The spindle takes the drive down from a toy robot's gearbox to its floor wheel, at 210 rpm. It stands upright; heights are above the floor.

Two acetal pinions are pressed on it. Each has a blind 1.92 mm bore, made to grip a knurl: the upper one's ends at 55.2, the lower one's at 11.4. The lower is pressed on from below after the gearbox is closed, so the spindle must not slide up.

It runs in 2.1 mm bores in the gearbox, whose lower boss ends at 35.0. A swivelling wheel carrier runs round it, also with a 2.1 mm bore, and its neck ends at 33.6 when the floor pushes it up; from there it can drop 0.25 mm. The robot's weight on the wheel, 2.2 N, has to pass from boss to neck there while spindle and carrier turn freely.

An overload clutch limits the torque to 26 N mm. The number needed is 200,000 a year.

Two pinions set the length: 43.8 mm from one blind floor to the other. A 2.0 mm shaft has 0.08 mm of interference in their bores and 0.1 mm of room in its bearings. At 26 N mm the shear stress is 16 x 26 / (π x 2³) = 17 MPa, low for soft steel.

Smooth ends would not be enough. The interference stretches the acetal by 4%, and under such a lasting strain it relaxes. The lower pinion's bore is 3.6 mm deep, of which the spindle's point takes 0.2 mm and the chamfer at the mouth 0.3 mm. If 8 MPa of pressure is left, at a friction of 0.15, the other 3.1 mm would hold 8 x 0.15 x π x 2 x 3.1 x 1 = 23 N mm, less than the clutch lets through. So a straight knurl is rolled on each end, 3 mm long from the point inward, with 24 ridges 0.05 mm high. Their flanks slope at 21° to the round, and friction adds 8.5°. At the same 8 MPa they hold 8 x tan 29.5° x π x 2 x 3 x 1 = 85 N mm, three times what the clutch lets through. The ridges rise out of the grooves between them, so the mean diameter stays 2.0 mm and the acetal's mean stretch 4%. The crests may measure 2.05 mm at most, since the lower end still has to pass through the carrier's 2.1 mm bore.

A collar, 3.4 mm across and 1.4 mm long, fills the space between boss and neck. It carries the robot's weight to the wheel carrier. When the lower pinion is pressed on, the same collar bears up against the boss and takes the press force, so nothing loads the gears above.

A plain shaft with a loose ring would need one more piece and a fit strong enough for that press force. Upsetting the collar from wire makes both in one piece with almost no waste, which pays at this volume. The ends have 0.2 mm points to find the pinions' bores.

The model, in build123d:

```python
"""Spindle."""

import math
from build123d import *

SHAFT_D = 2.0
UPPER_PINION, LOWER_PINION, PINION_CAP = (51.5, 53.7, 56), (10.6, 12.9, 15), 0.8  # z of the underside, of the teeth's start, of the top
COLLAR = (33.6, 35)
SPINDLE_COLLAR_D = 3.4
SPINDLE_POINT = 0.2
KNURL_D, KNURL_H, KNURL_L, KNURL_RIDGES = 2.05, 0.05, 3, 24  # over the crests, at most; the ridges' height, length and number
SPINDLE_BOTTOM, SPINDLE_TOP = LOWER_PINION[0] + PINION_CAP, UPPER_PINION[2] - PINION_CAP


def polar(centre, radius, angle):
    return centre[0] + radius * math.cos(math.radians(angle)), centre[1] + radius * math.sin(math.radians(angle))


def outline(corners, plane=Plane.XY, grow=0.0):
    """A closed sketch through corners (u, v); a third number rounds a corner. grow moves every side outward."""
    if sum(a[0] * b[1] - b[0] * a[1] for a, b in zip(corners, [*corners[1:], corners[0]])) < 0:
        corners = corners[::-1]
    spots, arcs = [Vector(*corner[:2]) for corner in corners], []
    for k, corner in enumerate(corners):
        back, on = (spots[k - 1] - spots[k]).normalized(), (spots[(k + 1) % len(spots)] - spots[k]).normalized()
        half, convex = math.radians(back.get_angle(on)) / 2, math.copysign(1, on.cross(back).Z)
        inward = (back + on).normalized()
        spot = spots[k] - inward * (convex * grow / math.sin(half))
        if len(corner) == 2:
            arcs.append([spot])
        else:
            radius = max(corner[2] + convex * grow, 0.2)
            reach = radius / math.tan(half)
            arcs.append([spot + back * reach, spot + inward * (radius / math.sin(half) - radius), spot + on * reach])
    edges = []
    for arc, following in zip(arcs, [*arcs[1:], arcs[0]]):
        if len(arc) == 3:
            edges.append(Edge.make_three_point_arc(*arc))
        edges.append(Edge.make_line(arc[-1], following[0]))
    return plane * Face(Wire(edges))


def turn(profile, mode=Mode.ADD):
    """A profile of (radius, z) revolved about Z."""
    revolve(outline(profile, Plane.XZ), Axis.Z, mode=mode)


def knurl(start):
    """A straight knurl from z = start upward, in place of the smooth round; it grips a pinion's bore."""
    crest, root, end = KNURL_D / 2, KNURL_D / 2 - KNURL_H, start + KNURL_L
    core = root - 0.1  # lies hidden under the ridges
    turn([(core, start), (crest, start), (crest, end), (core, end)], Mode.SUBTRACT)
    ridges = [polar((0, 0), radius, 360 * (k + turned) / KNURL_RIDGES) for k in range(KNURL_RIDGES) for radius, turned in ((crest, 0), (root, 0.5))]
    extrude(outline(ridges, Plane.XY.offset(start)), KNURL_L)


def spindle_profile():
    """While the lower pinion is pressed on, the collar bears on the gearbox."""
    radius, collar, point = SHAFT_D / 2, SPINDLE_COLLAR_D / 2, SPINDLE_POINT
    return [(0, SPINDLE_BOTTOM), (radius - point, SPINDLE_BOTTOM), (radius, SPINDLE_BOTTOM + point), (radius, COLLAR[0]), (collar, COLLAR[0]),
            (collar, COLLAR[1]), (radius, COLLAR[1]), (radius, SPINDLE_TOP - point), (radius - point, SPINDLE_TOP), (0, SPINDLE_TOP)]


with BuildPart() as spindle:
    turn(spindle_profile())
    for start in (SPINDLE_BOTTOM + SPINDLE_POINT, SPINDLE_TOP - SPINDLE_POINT - KNURL_L):
        knurl(start)

result = spindle.part
```
